- Turns the hollow input sleeve of a robot's waist reducer, and runs round a fixed cable pipe.
- Datum: the sleeve's end face, distances along the axis away from the sleeve.
- Sleeve: 104 mm flange with six M5 threads, 8 mm deep, on a 92 mm circle, and a 2 mm long spigot of 77.94 mm.
- Two ball bearings, 60 × 78 × 10, sit side by side from 2 to 22 mm and carry the gear on the pipe.
- Driving pinion: 22 teeth, module 2, 20°, 110 mm away, spanning 4 to 26 mm. The ratio is 4.
- Torque up to 40 N m continuous and 84 N m peak, at up to 1,225 rpm, in grease.
- The chamber is 194 mm across and ends at 27 mm.
- Tooth flanks cannot be ground in this shop. Quantity: 1,000 a year.

A ratio of 4 to a 22-tooth pinion makes 88 teeth, 180 mm over the tips. The pitch line runs at 1,225 / 60 × π × 0.176 = 11.3 m/s, so tooth accuracy matters. With no flank grinding, hardening after cutting would leave its distortion in the teeth. I therefore use 42CrMo4 already tempered to 30 HRC, grind the bore, and hob the teeth last.

The teeth are 18 mm wide, from 6 to 24 mm, so the pinion overhangs them by 2 mm at each end and a small axial error costs no contact. At peak the tooth force is 84 / 0.088 = 955 N.

One bore of 77.98 mm centres the gear on the sleeve's spigot and grips both bearings. A lip of 72 mm at 22 mm stops the outer rings. Six counterbored holes leave 18 mm under the heads, so M5 × 25 screws enter the sleeve by 7 mm. A 108 mm hub bears on the sleeve's flange.

The part in build123d (millimetres):

```python
"""J1 centre gear."""

import math
from collections import namedtuple
from build123d import *

DRAFT = 1.5
STOCK = 3
LEAD_IN, SEAL_NOSE = 0.5, 25  # chamfer, and the angle of the cone that opens a seal's lip, ISO 6194
BEARING_GRIP = 0.02
OVERRUN = 8  # of a face mill past the face that it cuts
CAP_HEAD = {3: (5.5, 2.5), 4: (7, 3), 5: (8.5, 4), 6: (10, 5), 8: (13, 6), 10: (16, 8), 12: (18, 10), 16: (24, 14)}  # ISO 4762: head, key
CLEARANCE = {3: 3.4, 4: 4.5, 5: 5.5, 6: 6.6, 8: 9, 10: 11, 12: 13.5, 16: 17.5}


def polar(radius, angle, about=(0, 0)):
    return about[0] + radius * math.cos(math.radians(angle)), about[1] + radius * math.sin(math.radians(angle))


def bolt_circle(diameter, count, start=0, about=(0, 0)):
    return [polar(diameter / 2, start + 360 * k / count, about) for k in range(count)]


def grown(circles, by):
    return [(x, y, r + by) for x, y, r in circles]


def top(z, x=0, y=0):
    return Pos(x, y, z)


SLEEVE_SPOTS = bolt_circle(92, 6)
GEAR_BEARING = (60, 78, 10)
Gears = namedtuple("Gears", "module pinion wheel")
J1_GEARS = Gears(2, 22, 88)
BACKLASH = 0.06  # of each gear, in modules
CENTRE_GEAR_WIDTH, CENTRE_GEAR_FACE, CENTRE_GEAR_HUB = 24, 18, 108


def outline(circles):
    """The face inside a belt drawn round circles; one of radius 0 is a corner."""
    if len(circles) == 1:
        return Face(Wire.make_circle(circles[0][2], Plane((*circles[0][:2], 0))))
    pairs = list(zip(circles, circles[1:] + circles[:1]))
    normals = [math.degrees(math.atan2(b[1] - a[1], b[0] - a[0]) - math.acos((a[2] - b[2]) / math.dist(a[:2], b[:2]))) for a, b in pairs]
    edges = []
    for k, (a, b) in enumerate(pairs):
        start, sweep = normals[k - 1], (normals[k] - normals[k - 1]) % 360
        if a[2]:
            edges.append(Edge.make_three_point_arc(*(polar(a[2], start + sweep * t, a) for t in (0, 0.5, 1))))
        edges.append(Edge.make_line(polar(a[2], normals[k], a), polar(b[2], normals[k], b)))
    return Face(Wire(edges))


def pad(circles, height, edge=0, draft=DRAFT):
    """An outline drawn up (or down) from z = 0, with draft and a rounded far edge."""
    with BuildPart() as part:
        extrude(outline(circles), abs(height), dir=(0, 0, 1), taper=draft)
        if edge:
            fillet(part.faces().sort_by(Axis.Z)[-1].edges(), edge)
    return part.part if height > 0 else part.part.mirror(Plane.XY)


def prism(circles, height):
    return pad(circles, height, draft=0)


def spun(profile):
    """A solid of revolution about z through (radius, z) or (radius, z, fillet)."""
    with BuildPart() as part:
        with BuildSketch(Plane.XZ) as half:
            Polygon(*[p[:2] for p in profile], align=None)
            for r, z, size in (p for p in profile if len(p) == 3):
                fillet(half.vertices().sort_by_distance((r, z, 0))[0], size)
        revolve(axis=Axis.Z)
    return part.part


def rod(d, z0, z1, bore=0):
    return spun([(bore / 2, z0), (d / 2, z0), (d / 2, z1), (bore / 2, z1)])


def cone(d0, d1, z0, z1):
    return spun([(0, z0), (d0 / 2, z0), (d1 / 2, z1), (0, z1)])


def at_spots(spots, shape, face=Location()):
    return [face * Pos(*spot) * shape for spot in spots]


Facing = namedtuple("Facing", "face circles stock band entry", defaults=(STOCK, 0, 0))  # band: width of a ring face; entry: the open side, in degrees
Seat = namedtuple("Seat", "face d depth cored fit", defaults=(0, True))  # cored: the hole that is there before
Holes = namedtuple("Holes", "face spots d depth thread thread_depth sink sink_depth reamed breaks_out", defaults=(0, 0, 0, 0, False, False))  # breaks_out: sideways, short of the jig drill's 118 degree point
BackFace = namedtuple("BackFace", "face d outside depth width")  # the far side of a flange, down to diameter d, with its edge broken
LineBore = namedtuple("LineBore", "face d depth cored")  # bored through the seat before it, in the same set-up
LeadIn = namedtuple("LeadIn", "face d")
EdgeBreak = namedtuple("EdgeBreak", "face circles")  # a chamfer round the outline of a face
KeySeat = namedtuple("KeySeat", "face length width depth")
Turned = namedtuple("Turned", "outside inside nose", defaults=((), None))  # steps (diameter, from z, to z), rising in z; nose: a seal's step, and the diameter where its cone starts


def drilled(face, spots, size, depth, sink_depth=0):
    return Holes(face, spots, CLEARANCE[size], depth + 1, sink=(CAP_HEAD[size][0] + 1.5) * bool(sink_depth), sink_depth=sink_depth)


def hole_shape(holes):
    steps = [(holes.sink, holes.sink_depth), (holes.thread, holes.thread_depth), (holes.d, holes.depth)]
    profile, z = [(0, 1)], 1
    for d, depth in (step for step in steps if step[0]):
        profile += [(d / 2, z), (d / 2, -depth)]
        z = -depth
    return spun(profile + [(0, z - holes.d / 2 * math.tan(math.radians(31 if holes.breaks_out else 20)))])


def machine(cuts):
    """Takes the machined features off the part that is being built."""
    for cut in cuts:
        if isinstance(cut, Facing):
            tools = [prism(grown(cut.circles, OVERRUN), cut.stock + 1)]
        elif isinstance(cut, Seat):
            r = cut.d / 2
            mouth = [(r, -LEAD_IN), (r + LEAD_IN + 1, 1)] if cut.fit else [(r, 1)]
            tools = [spun([(0, 1), (0, -cut.depth), (r, -cut.depth), *mouth])]
        elif isinstance(cut, LineBore):
            tools = [rod(cut.d, -cut.depth, 1)]
        elif isinstance(cut, LeadIn):
            tools = [cone(cut.d - 2, cut.d + 2 * LEAD_IN + 2, -LEAD_IN - 1, 1)]
        elif isinstance(cut, EdgeBreak):
            reach, high = 3 * LEAD_IN, 4 * LEAD_IN
            tools = [top(-reach) * (prism(grown(cut.circles, reach), high) - pad(grown(cut.circles, reach - LEAD_IN), high, draft=45))]
        elif isinstance(cut, BackFace):
            r, z, low = cut.outside / 2, -cut.depth, -cut.depth - cut.width
            tools = [spun([(cut.d / 2, z), (cut.d / 2, low), (r + OVERRUN, low), (r + OVERRUN, z + OVERRUN + LEAD_IN), (r - LEAD_IN, z)])]
        elif isinstance(cut, KeySeat):
            tools = [prism([(0, way * (cut.length - cut.width) / 2, cut.width / 2) for way in (-1, 1)], -cut.depth)]
        else:
            tools = at_spots(cut.spots, hole_shape(cut))
        add([cut.face * tool for tool in tools], mode=Mode.SUBTRACT)


def chamfered(steps, way, nose=None):
    """The (radius, z) line of a shaft (way 1) or bore (way -1), with a lead-in on each edge that stands out."""
    line = []
    for k, (d, z0, z1) in enumerate(steps):
        r = d / 2
        before, after = (not 0 <= j < len(steps) or way * (d - steps[j][0]) > 3 * LEAD_IN for j in (k - 1, k + 1))
        if nose and nose[0] == k:
            line += [(nose[1] / 2, z0), (r, z0 + (r - nose[1] / 2) / math.tan(math.radians(SEAL_NOSE)))]
        else:
            line += [(r - way * LEAD_IN, z0), (r, z0 + LEAD_IN)] if before else [(r, z0)]
        line += [(r, z1 - LEAD_IN), (r - way * LEAD_IN, z1)] if after else [(r, z1)]
    return list(dict.fromkeys(line))


def turned(piece):
    inside = chamfered(piece.inside, -1) or [(0, piece.outside[0][1]), (0, piece.outside[-1][2])]
    return spun(chamfered(piece.outside, 1, piece.nose) + inside[::-1])


def tip_diameter(module, teeth):
    return module * (teeth + 2)


def flank_angle(module, teeth, radius):
    """Half the angle that a 20 degree involute tooth spans at that radius."""
    def involute(angle):
        return math.tan(angle) - angle

    base = module * teeth / 2 * math.cos(math.radians(20))
    return math.degrees((math.pi / 2 - BACKLASH) / teeth + involute(math.radians(20)) - involute(math.acos(min(1, base / radius))))


def tooth_gaps(module, teeth, z0, z1):
    """What the hob takes off; a tooth stands on +x."""
    pitch = module * teeth / 2
    root, tip = pitch - 1.25 * module, pitch + 1.1 * module
    foot = max(root, pitch * math.cos(math.radians(20)))
    edges = []
    for k in range(teeth):
        def at(radius, side, tooth=k):
            return polar(radius, 360 * tooth / teeth + side * flank_angle(module, teeth, radius))

        edges += [Edge.make_three_point_arc(at(foot, side), at((foot + tip) / 2, side), at(tip, side)) for side in (-1, 1)]
        edges += [Edge.make_line(at(root, side), at(foot, side)) for side in (-1, 1) if foot > root]
        edges += [Edge.make_line(at(tip, -1), at(tip, 1)), Edge.make_line(at(root, 1), at(root, -1, k + 1))]
    return top(z0) * Solid.extrude(Face(Wire.make_circle(tip + 2), [Wire(edges)]), (0, 0, z1 - z0))


CENTRE_GEAR_CUTS = [drilled(top(CENTRE_GEAR_WIDTH), SLEEVE_SPOTS, 5, CENTRE_GEAR_WIDTH, 6)]


def centre_gear_blank(gears):
    hub, lip = CENTRE_GEAR_WIDTH - CENTRE_GEAR_FACE, CENTRE_GEAR_WIDTH - 2
    return Turned([(CENTRE_GEAR_HUB, 0, hub), (tip_diameter(gears.module, gears.wheel), hub, CENTRE_GEAR_WIDTH)], [(GEAR_BEARING[1] - BEARING_GRIP, 0, lip), (72, lip, CENTRE_GEAR_WIDTH)])


gears = J1_GEARS

with BuildPart() as gear:
    add(turned(centre_gear_blank(gears)))
    machine(CENTRE_GEAR_CUTS)
    add(tooth_gaps(gears.module, gears.wheel, 1, CENTRE_GEAR_WIDTH + 1), mode=Mode.SUBTRACT)

result = gear.part
```
